Body of a robot's wrist joint: a barrel (axis z) with a side branch (axis x). Positions are from where the axes cross.
- Gear: 70 mm h7, z −51 to −27.5, and a 3 mm plate behind it. Eight M3 screws on a 64 mm circle, every 45° from 22.5°, reach z −19.
- Stator: 56.9 mm, z −10 to 5, bonded.
- Rear plate: seat z 14, pilot 54.96 mm; M3 screws on the 64 mm circle at ±22.5° and ±157.5° reach z 7.
- Seal band: 72.8 mm seat, z −47.8 to −42.
- Cap: edge slopes 14°, z 33 at centre, high toward +x.
- Next link: face x 43.5, spigot 70.9 × 5.1 mm. Ten M3 screws on a 62 mm circle, every 30° from +z except 0° and 180°, reach up to 7 mm; a radial M3 locating screw at +z, 2.2 mm up.
- Wires pass from branch to cap.
- 70 N m at the branch; IP54; 6,000 yearly.

At 6,000 a year a T-shaped body with this many seats is worth a die. I cast it in A380 with three slides, powder coat it, and then bore and tap it, so the seats stay bare metal.

The seats of gear and stator and the rear plate's pilot bore are cut from the front in one clamping, which keeps them on one axis. The gear touches only a short land at its rear; ahead of that the bore is 0.1 mm larger on the radius, because the wall under the seal band is only 1.3 mm thick and should carry nothing.

Eight ribs inside hold the stator and take the gear's screws at the front and the rear plate's at the back. The barrel wall is 3.6 mm behind the gear and thins toward the cap with the core's 1.2° draft.

The branch's face is pocketed between two rings and radial ribs, with a boss at each screw and a 13 mm wide opening for the wires. A 5 mm rim centres the next link.

CAD program (build123d, mm):

```python
"""Small housing."""

import math
from functools import cache
from build123d import *

PITCH = {2: 0.4, 2.5: 0.45, 3: 0.5, 4: 0.7, 6: 1, 8: 1.25}
RIM_DEPTH = 5  # of the rim that centres a flange
KEY_HEIGHT = 2.2
KEY_SLOT = 3.2
RIM_SLANT = 14
CORE_DRAFT = 1.2
POCKET_DRAFT = 1.5
CAST_STOCK = 0.5
CAM_GAP = 1.7
RING_LAP = 0.5  # of the sliding ring on the housing's nose; pushed right back, it leaves the whole seam open for the spanner
LIP_GAP, LIP, LIP_STEP = 0.1, 0.8, 0.3  # a flange's lip: clear of the rim, its thickness, and the step that centres the sliding ring
SPANNER_LANE = 5
RING_TRACK = RIM_DEPTH + LIP_GAP + LIP  # from the coupling face
HEAD_SEAT = RING_TRACK + LIP_STEP  # the washers' tops
NOSE = LIP_STEP + SPANNER_LANE + RING_LAP  # of a housing: as long as the sliding ring
GEAR_RELIEF = 0.1
LINING = 0.5  # on each face of the brake wheel
BRAKE_SHIM = 0.5
PIN_GAP = 0.6
SOLENOID_DROP = 2.5  # of its bosses under the others
ENCODER_BOARD = 1
BOARD_GAP = 8


class Module:
    """The sizes that follow from those of a module."""

    def __init__(m):
        m.mouth = -m.front - NOSE
        m.face = m.mouth - SPANNER_LANE - HEAD_SEAT  # the output flange's face
        m.keyhole_plate = HEAD_SEAT - m.washer
        m.ring_r = m.band_r + 1.4  # outside of the sliding ring and of the lip that it runs on
        m.side = Plane((m.branch - RIM_DEPTH, 0, 0), x_dir=(0, 0, 1), z_dir=(1, 0, 0)).location  # the branch's face
        m.gear_front = m.face + m.flange_centre
        m.gear_back = m.gear_front + m.gear_length
        m.register_r = m.spline_r - 1  # the bore of the hat's brim
        m.cam_z = m.gear_front + CAM_GAP
        m.rib_front = m.gear_back + m.web
        m.seal_z = m.gear_back + 1
        m.spring_z = m.seal_z + m.seal_width + 0.5
        m.front_bearing = m.spring_z + m.wave_spring
        m.deck = m.rib_back + m.bearing_width + m.web  # top of the rear plate's bosses
        m.hub_top = m.rib_back + m.bearing_width + 2
        m.retainer_screw_r, m.retainer_r = m.bearing_r + 2.5, m.bearing_r + 6
        m.solenoid_z = m.deck - SOLENOID_DROP
        m.pin_z = m.solenoid_z + m.solenoid[2] / 2
        m.star_z = m.pin_z - m.star_thickness / 2
        m.guide_r = m.star_r + PIN_GAP
        m.lining_r = m.star_root - 1
        m.pressure_z = m.star_z + m.star_thickness + LINING
        m.shim_z = m.pressure_z + m.pressure_plate + m.brake_spring
        m.clip_z = m.shim_z + BRAKE_SHIM
        m.encoder_z = m.deck + m.spacer
        m.code_top = m.encoder_z - 1.5
        m.shaft_end = m.code_top - 4.5
        m.board_z = m.encoder_z + ENCODER_BOARD + BOARD_GAP
        m.post_top = m.deck + m.post
        m.plug_r = m.lead_r + 2.5  # of the motor's and the brake's plug
        m.rib_angles = [(k + 0.5) * 360 / m.ribs for k in range(m.ribs)]


class Small(Module):
    name = "Small"
    r, nose_r, branch_r, blend = 38.5, 37.8, 37.5, 4
    front, branch, bevel = 42, 48.5, 0
    step_z, arch, arch_lift = -43, 16.5, 5
    rim_z, cap_top, cap_r, cap_wall, cap_edge, cap_draft = 33, 61, 37.6, 2, 1.5, 1.5
    band_r, spigot_r, flange_centre = 36.4, 35.5, 8
    washer_d, washer = 6, 0.6
    bolt, bolt_r, bolt_length, bolt_thread, keyhole, twist = 3, 31, 12, 8, 6.8, 10
    bolt_angles = face_angles = (30, 60, 90, 120, 150, 210, 240, 270, 300, 330)
    boss = (5.4, 6.4)
    face_rings, face_rib, face_depth, face_turn, pocket_corner, window = (12, 25), 1.8, 18, 0, 1.2, 13
    # Strain-wave unit, hat type, size 14
    gear_r, spline_r, cup_r, gear_length, tooth_width, ratio = 35, 25, 18, 23.5, 6, 101
    gear_screw_r, gear_screw_length, flange_screw_r, flange_screw_length = 32, 25, 22, 10
    flange_screw_angles = (15, 75, 105, 165, 195, 255, 285, 345)
    ribs, rib_width, rib_back, wall, web = 8, 6, 14, 3.6, 3
    stator_r, rotor_r, stack, end_turns = 28.5, 15, (-10, 5), 5
    shaft_r, shaft_bore, cam_seat_r, rotor_seat_r = 7.5, 11, 7, 8.5
    bearing, bearing_r, bearing_split, bearing_width, wave_spring, waves = "6802", 12, 8.95, 5, 1, 3
    seal_r, seal_width, clip_groove, clip = 10.5, 3, 7.15, 1  # circlip groove to DIN 471
    tube_r, tube_bore_r, hub_r, hub_screw_r, grommet_bore = 5, 3.5, 13.5, 10.2, 3.6
    star_r, star_root, star_thickness, star_teeth = 15.5, 12.5, 1.5, 4
    # 38 N on two linings of friction 0.3 to 0.4: the wheel slips at 0.22 to 0.29 N m. The joint holds 22 N m or more against 8.5 of weight,
    # and, driven back through a gear of 70%, takes 42 at most, under the gear's limit of 70
    brake_spring, brake_strip, brake_preload, brake_washer_r, shim_r = 0.9, 0.2, 0.5, 10.5, 10.5
    pressure_plate, tail_flat = 0.8, 0.6
    # At full speed a gap is open for 3.5 ms; 0.26 N brings the pin onto a square flank in that time, and its spring has 0.6
    solenoid, solenoid_r, pin_d, stroke = (12, 11, 9), 20, 3, 2.5
    guide, guide_bush_d = (3.5, 10), 5
    code_r, spacer_r, spacer, post, post_r, board_r = (11.5, 18), 22.5, 16, 32, 31.5, 34
    motor_code, output_code = (32, 1.28, "inner"), (16, 1.5, "inner")
    post_angles, plate_screw_angles = (60, 180, 300), (22.5, 157.5, 202.5, 337.5)
    lead_r, lead_window, encoder_plug, socket_x, socket_y = 22.5, (12, 7.6), 325, 17, 3.9


SMALL = Small()
CAP_BEAD = 1.8
RIM_BEAD = 0.4


def tan(degrees):
    return math.tan(math.radians(degrees))


def polar(r, angle, z=0):
    return (r * math.cos(math.radians(angle)), r * math.sin(math.radians(angle)), z)


def circle_of(r, angles, z=0, down=False):
    """Places round the z axis; with down, their own z points the other way."""
    return [Rot(0, 0, a) * Pos(r, 0, z) * Rot(180 * down, 0, 0) for a in angles]


def half_section(corners):
    """A sketch through (r, z) corners; a third number chamfers that corner, or rounds it if negative."""
    with BuildSketch(Plane.XZ) as sketch:
        Polygon(*[corner[:2] for corner in corners], align=None)
        for r, z, size in (corner for corner in corners if len(corner) == 3):
            vertex = sketch.vertices().sort_by_distance((r, z, 0))[0]
            chamfer(vertex, size) if size > 0 else fillet(vertex, -size)
    return sketch.sketch


def turned(corners):
    with BuildPart() as piece:
        revolve(half_section(corners), Axis.Z)
    return piece.part


def ring(inner, outer, low, high):
    return turned([(inner, low), (outer, low), (outer, high), (inner, high)])


def drill_depth(d, depth):
    """How deep the tap drill's full diameter goes under a thread of that depth."""
    return depth + 2 * PITCH[d]


@cache
def tapped(d, depth):
    """A blind tapped hole from z = 0 downward, with its core hole and drill point."""
    core, end = (d - PITCH[d]) / 2, drill_depth(d, depth)
    return turned([(0, 0), (0, -end - core * tan(20)), (core, -end), (core, -depth), (d / 2, -depth), (d / 2, 0)])


def coupling_recess(m):
    """What is cut from the fixed half of a coupling: the rim's face and bore, and the locating screw's slot."""
    with BuildPart() as cut:
        revolve(half_section([(0, 0), (m.spigot_r, 0), (m.spigot_r, RIM_DEPTH, 0.4), (m.r + 1, RIM_DEPTH),
                              (m.r + 1, RIM_DEPTH + 3), (0, RIM_DEPTH + 3)]), Axis.Z)
        with Locations((m.spigot_r + 2, 0, KEY_HEIGHT - KEY_SLOT / 2)):
            Box(6, KEY_SLOT, RIM_DEPTH, align=(Align.CENTER, Align.CENTER, Align.MIN))
    return cut.part


def rim_plane(m, rise=0):
    """The slanted plane on which the cap meets the housing."""
    return Plane((0, 0, m.rim_z + rise), x_dir=(1, 0, tan(RIM_SLANT)), z_dir=(-tan(RIM_SLANT), 0, 1))


def along_rim(r):
    return r / math.cos(math.radians(RIM_SLANT))


def slanted(m, rows):
    """A round body through (radius, rise) rows that lie parallel to the rim."""
    with BuildPart() as body:
        for r, rise in rows:
            with BuildSketch(rim_plane(m, rise)):
                Ellipse(along_rim(r), r)
        loft(ruled=True)
    return body.part


def arched_step(m):
    """The skin that is missing ahead of the step, which rises in an arch on both flanks of the barrel."""
    def rise(angle):
        return m.arch * math.sin(math.radians(angle)) ** 2 + m.arch_lift * math.sin(math.radians(angle / 2)) ** 2

    def loop(r, z, arched=False):
        return Wire(Edge.make_spline([Vector(polar(r, a, z + arched * rise(a))) for a in range(0, 360, 10)], periodic=True, parameters=list(range(37))))

    start = m.step_z
    behind = Solid.make_loft([loop(m.nose_r - 2, start - 20), loop(m.nose_r - 0.4, start - 0.6, arched=True),
                              loop(m.nose_r + 2, start + 3, arched=True), loop(m.nose_r + 3, 0)], ruled=True)
    with BuildPart() as skin:
        add(ring(m.nose_r, m.nose_r + 1.6, start - 15, -5))
        add(behind, mode=Mode.SUBTRACT)
    return skin.part


@cache
def housing_skin(m):
    """The outside of the casting: a barrel and a branch, blended, with a bead round the slanted rim."""
    with BuildPart() as skin:
        with BuildSketch(Plane.XY.offset(m.mouth - CAST_STOCK).rotated((0, 0, 180))):
            Circle(m.r)
        extrude(amount=m.cap_top - m.mouth)
        with BuildSketch(Plane((0, 0, 0), x_dir=(0, 0, 1), z_dir=(1, 0, 0))):
            Circle(m.branch_r)
        extrude(amount=m.branch + CAST_STOCK)
        fillet(skin.edges().filter_by(GeomType.BSPLINE), m.blend)
        add(arched_step(m), mode=Mode.SUBTRACT)
        if m.bevel:  # it brings the barrel down to the band
            ahead, behind = m.mouth - 2 * CAST_STOCK, m.bevel - m.front
            revolve(half_section([(m.ring_r, ahead), (m.r + 2, ahead), (m.r + 2, behind), (m.nose_r + 0.1, behind), (m.ring_r, -m.front)]),
                    Axis.Z, mode=Mode.SUBTRACT)
        add(slanted(m, [(m.r - 0.3, -5.5), (m.r + RIM_BEAD, -3), (m.r + RIM_BEAD, 1)]))
        add(slanted(m, [(m.r + CAP_BEAD + 0.4, 0), (m.r + 12, 6), (m.r + 12, 70)]), mode=Mode.SUBTRACT)
    return skin.part


def core_r(m, z):
    """The cast wall's inside radius behind the gear."""
    return m.r - m.wall + (z - m.rib_front) * tan(CORE_DRAFT)


@cache
def rear_core(m):
    """The room for motor and boards. Its ribs carry the stator and take screws at both ends"""
    low, high, far = m.rib_front - CAST_STOCK, m.rib_back + CAST_STOCK, m.cap_top + 30
    grow = (high - low) * tan(CORE_DRAFT)
    with BuildPart() as core:
        revolve(half_section([(0, low), (core_r(m, low), low), (core_r(m, far), far), (0, far)]), Axis.Z)
        with BuildSketch(Plane.XY.offset(low)):
            with Locations(*circle_of(m.stator_r - 1.3 - grow, m.rib_angles)):
                RectangleRounded(20, m.rib_width + 2 * grow, 1 + grow, align=(Align.MIN, Align.CENTER))
        extrude(amount=high - low, taper=CORE_DRAFT, mode=Mode.SUBTRACT)
    return core.part


@cache
def branch_pockets(m):
    """Pockets between the two rings and twelve ribs of the branch's face, and the opening for the wires."""
    outer, reach = m.spigot_r - 1.2, m.face_rings[1] - m.face_rib / 2
    throat, axis = m.window / 2 + 0.8, m.branch - RIM_DEPTH + CAST_STOCK
    with BuildPart() as pockets:
        with BuildSketch() as cells:
            Circle(outer)
            for r in m.face_rings[::-1]:
                Circle(r + m.face_rib / 2, mode=Mode.SUBTRACT)
                Circle(r - m.face_rib / 2)
            for angle in range(m.face_turn, 360, 30):
                start = m.face_rings[abs((angle + 180) % 360 - 180) <= 30]
                with Locations(*circle_of(start, [angle])):
                    Rectangle(outer, m.face_rib, align=(Align.MIN, Align.CENTER), mode=Mode.SUBTRACT)
            flank = [(m.face_rings[1], m.boss[0] / 2), (m.spigot_r, m.boss[1] / 2)]
            with Locations(*circle_of(0, m.face_angles)):
                Polygon(*[(x, -y) for x, y in flank], *flank[::-1], align=None, mode=Mode.SUBTRACT)
            with BuildSketch(mode=Mode.SUBTRACT):
                Rectangle(2 * outer, 2 * (throat + m.face_rib), align=(Align.MIN, Align.CENTER))
                Circle(m.face_rings[1], mode=Mode.INTERSECT)
                Circle(m.face_rings[0], mode=Mode.SUBTRACT)
            with BuildSketch():
                Rectangle(2 * outer, 2 * throat, align=(Align.MIN, Align.CENTER))
                Circle(reach, mode=Mode.INTERSECT)
            fillet([v for v in cells.vertices() if math.hypot(v.X, v.Y) > m.face_rings[0]], m.pocket_corner)
        extrude(amount=m.face_depth, taper=POCKET_DRAFT)
        with Locations((0, 0, axis)):
            Cylinder(m.r, 4 * m.r, rotation=(0, -90, 0), mode=Mode.SUBTRACT)
        with BuildSketch():
            with Locations((-m.window / 4, 0)):
                RectangleRounded(reach + m.window / 4 - 1.5, m.window, 3, align=(Align.MIN, Align.CENTER))
        extrude(amount=axis - m.r + m.wall + 1.5, taper=POCKET_DRAFT)
        revolve(half_section([(0, 0), (0, -40), (m.spigot_r + 1.4, -40), (m.spigot_r - 0.6, 0)]), Axis.Z)
    return m.side * Pos(0, 0, CAST_STOCK) * Rot(180, 0, 0) * pockets.part


def housing_bores(m):
    """Gear seat, stator seat and the rear plate's pilot, all H7, bored from the front in one clamping.
    The gear's seat is short and lies behind its rollers; ahead of it the bore is relieved, so the thin nose touches nothing."""
    land, relief = m.gear_back - m.gear_length / 4, m.gear_r + GEAR_RELIEF
    return [(m.stator_r - 1, m.rib_back + 1), (m.stator_r - 1, m.stack[1]), (m.stator_r, m.stack[1]), (m.stator_r, m.rib_front, 0.4),
            (m.gear_r, m.rib_front), (m.gear_r, land), (relief, land - 0.5), (relief, m.mouth, 0.3), (m.band_r, m.mouth, 0.2), (m.band_r, -m.front),
            (m.r + 2, -m.front)]


def gear_screw_seat(m):
    return m.gear_front + m.tooth_width + 1


def gear_thread(m):
    return m.gear_screw_length - (m.rib_front - gear_screw_seat(m)) + 1.2


def plate_screw_length(m):
    return 2 * m.bolt + 4


def plate_thread(m):
    return plate_screw_length(m) - m.web + 1.2


m = SMALL

with BuildPart() as piece:
    add(housing_skin(m))
    add(rear_core(m), mode=Mode.SUBTRACT)
    revolve(half_section([(0, m.rib_back + 1), *housing_bores(m), (m.r + 2, m.mouth - 2), (0, m.mouth - 2)]), Axis.Z, mode=Mode.SUBTRACT)
    add(ring(0, core_r(m, m.rib_back) - 0.2, m.rib_back, m.rib_back + 2), mode=Mode.SUBTRACT)
    with Locations(*circle_of(m.gear_screw_r, m.rib_angles, m.rib_front, down=True)):
        add(tapped(m.bolt, gear_thread(m)), mode=Mode.SUBTRACT)
    with Locations(*circle_of(m.gear_screw_r, m.plate_screw_angles, m.rib_back)):
        add(tapped(m.bolt, plate_thread(m)), mode=Mode.SUBTRACT)
    with Locations(m.side):
        add(coupling_recess(m), mode=Mode.SUBTRACT)
        with Locations(*circle_of(m.bolt_r, m.face_angles)):
            add(tapped(m.bolt, m.bolt_thread), mode=Mode.SUBTRACT)
    add(branch_pockets(m), mode=Mode.SUBTRACT)

result = piece.part
```
